Joins a hollow steel leg to the underside of a wooden cabinet.
- Datum: the foot's vertical axis, 32 mm in from both edges of the board's corner. The leg runs inward from it at 45° to the edges.
- The leg's upper end is a box 32 mm wide, from 8 to 64 mm inward of the axis. It is welded on all round with a 4 mm bead.
- The leg's lower end is closed but for an M8 thread right through it, which is plugged while the finished leg is coated.
- The wood above is 25 mm thick and must not be pierced.
- The plate must not show past the board's edges.
- Load at the foot, 118 mm below the board: 300 N sideways from any direction, with 725 N upwards on the axis.
- The customer fits the leg with a hand tool.
- 8,000 a year.

The screws must stand far enough apart to resist the side force, yet leave room for the weld and a key. Four 7 mm holes for M6 screws lie 32 mm apart along the leg and 56 mm across it. A 10.5 mm screw head then clears the leg by 6.7 mm.

The plate is 82 × 76 mm, centred 43 mm inward of the foot, so its corners stay under the board. Tipping about its outer edge, it pulls the two inner screws with about 270 N each.

It is 3 mm DC01 sheet. A 24 mm wide strip between screw and leg bends by 270 × 12 N·mm, which gives 90 MPa.

An 8 mm hole in the middle opens into the leg. Without it, the hollow would be sealed during coating, when the thread at the lower end is plugged. The plate has 8 mm corner radii, and one stroke of a compound die pierces and blanks it.

CAD program (OpenSCAD, mm):

```openscad
// Leg plate.
//
// The origin is the centre of the underside, where the leg is welded on, 43 mm inward of the foot's axis.
// X runs along the leg and Z up to the board.

$fn = 96;

PLATE_L = 82;
PLATE_W = 76;
PLATE_T = 3;
PLATE_R = 8;
BOLT_HOLE = 7;
VENT_D = 8;
BOLT_PITCH = [32, 56];  // the heads clear a 4 mm fillet weld round the leg

module plate() {
    linear_extrude(PLATE_T)
        difference() {
            offset(r = PLATE_R)
                square([PLATE_L - 2 * PLATE_R, PLATE_W - 2 * PLATE_R], center = true);
            circle(d = VENT_D);
            for (x = [-1, 1], y = [-1, 1])
                translate([x * BOLT_PITCH[0] / 2, y * BOLT_PITCH[1] / 2])
                    circle(d = BOLT_HOLE);
        }
}

plate();
```
